In a hydraulic gear pump, this seal divides outlet oil at 160 bar, with 250 bar peaks, from a drained zone behind a floating plate. It lies in a groove 3.4 mm wide and 2 mm deep whose inner wall follows 11 mm arcs round two shafts at 33 mm centres, a bridge between them 1 mm toward the inlet, and two legs that run 15.5 mm either side of the midpoint to the inlet-side wall of a 39 mm bore. Blends of R4.5 join the arcs to the bridge and the legs. The end wall stands 2.07 mm above the groove's floor, and its corner at the legs is R0.5 at the housing's end of the pump, but square with a 0.2 mm edge break at the cover's, where the same seal serves. Pressure comes from outside the 3. On the drained side a hard plastic strip, 1.2 mm square, shares the groove and must bridge the 0.07 mm gap over the plate. Plate, seal and strip are handled together, sometimes face down, before they're enclosed. Mineral oil reaches 80 °C. Make 40,000 a year.

Nitrile rubber suits mineral oil at 80 °C, and a flat-backed band comes out of a simple two-part mould.

The section is stepped. A lip 1.2 mm wide and 2.6 mm high does the sealing: the end wall squeezes it to 2.07 mm, or 20%. Beside it, on the drained side, a step 0.95 mm high carries the strip. Together they stand 2.15 mm high, 0.08 more than the room, so the rubber holds the strip against the end wall and can't creep into the gap. The whole band is 2.4 mm wide and leaves 1 mm of groove for the squeezed rubber.

The legs are drawn to a 39.3 mm bore, so each end presses 0.15 mm into the chamber wall. Their upper edges are rounded R0.5 like the housing's corner. At the chamber wall, 0.15 mm in from the drawn end, the rounded leg is still 2.46 mm high. The cover's edge break reaches only 2.27 mm there, so the squeezed rubber fills that corner too. Eight round pips on the outer side reach 0.15 mm past the groove's wall and grip it, which keeps seal and strip in place when the plate is turned over.

The part in build123d (millimetres):

```python
"""Plate seal. Drawn unsqueezed. Its step lifts the backup strip across the gap behind the plate."""

from build123d import *

CENTRES = 33
CHAMBER_D = 39
AXIS_Y = CENTRES / 2
AXES = [(0, AXIS_Y), (0, -AXIS_Y)]
LEG_CORNER_R = 0.5
PLATE_D = 38.94
PLATE_WAIST_R = 4
LOW_R, BRIDGE_X, LEG_Y, LOW_BLEND = 11, 1, 15.5, 4.5  # the drained zone inside the seal
GROOVE_W = 3.4
SEAL_W = 2.4
SEAL_H = 2.6
SEAL_STEP = 0.95
BACKUP_W = 1.2
SEAL_END_D = CHAMBER_D + 0.3  # the legs press on the chamber wall
PIP_D, PIP_H, PIP_GRIP, PIP_ANGLES = 1.6, 1.6, 0.15, (30, 90, 150, 225)  # keep seal and strip in the groove


def polar(r, degrees):
    return Vector(r, 0).rotate(Axis.Z, degrees)


def level(shape, z):
    """The edges that lie at height z."""
    return shape.edges().filter_by(lambda e: all(abs((e @ t).Z - z) < 1e-3 for t in (0, 0.5, 1)))


def kinks(sketch):
    """The corners of a sketch that aren't rounded yet."""
    def sharp(v):
        ways = [e % t for e in sketch.edges() for t in (0, 1) if (e @ t - Vector(v)).length < 1e-4]
        return abs(ways[0].dot(ways[1])) < 0.9999
    return sketch.vertices().filter_by(sharp)


def figure_eight(d, waist=PLATE_WAIST_R):
    with BuildSketch(mode=Mode.PRIVATE) as outline:
        with Locations(*AXES):
            Circle(d / 2)
        split(bisect_by=Plane.YZ)
        fillet(kinks(outline).sort_by(Axis.X)[-1], waist)
        mirror(about=Plane.YZ)
    return outline.sketch


def low_zone(grown):
    """The zone behind a plate that drains to the inlet, grown outward."""
    with BuildSketch(mode=Mode.PRIVATE) as zone:
        with Locations((BRIDGE_X, 0)):
            Rectangle(PLATE_D, LEG_Y, align=Align.MIN)
        with Locations(AXES[0]):
            Circle(LOW_R)
        mirror(about=Plane.XZ)
        fillet(kinks(zone), LOW_BLEND)
        if grown:
            offset(amount=grown)
    return zone.sketch


def three(inner, outer, d=PLATE_D):
    """A band shaped like a 3 round the drained zone; its legs end at the chamber wall."""
    with BuildSketch(mode=Mode.PRIVATE) as band:
        add(low_zone(outer))
        add(low_zone(inner), mode=Mode.SUBTRACT)
        add(figure_eight(d), mode=Mode.INTERSECT)
    return band.sketch


foot, lip = three(0, SEAL_W, SEAL_END_D), three(BACKUP_W, SEAL_W, SEAL_END_D)
with BuildPart() as seal:
    extrude(foot, SEAL_STEP, dir=(0, 0, 1))
    extrude(lip, SEAL_H, dir=(0, 0, 1))
    fillet(level(seal, SEAL_H).sort_by(Axis.X)[-2:], LEG_CORNER_R)
    with BuildSketch():
        with Locations(*[polar(LOW_R + GROOVE_W + PIP_GRIP - PIP_D / 2, angle) + AXES[0] for angle in PIP_ANGLES]):
            Circle(PIP_D / 2)
        mirror(about=Plane.XZ)
    extrude(amount=PIP_H)

result = seal.part
```
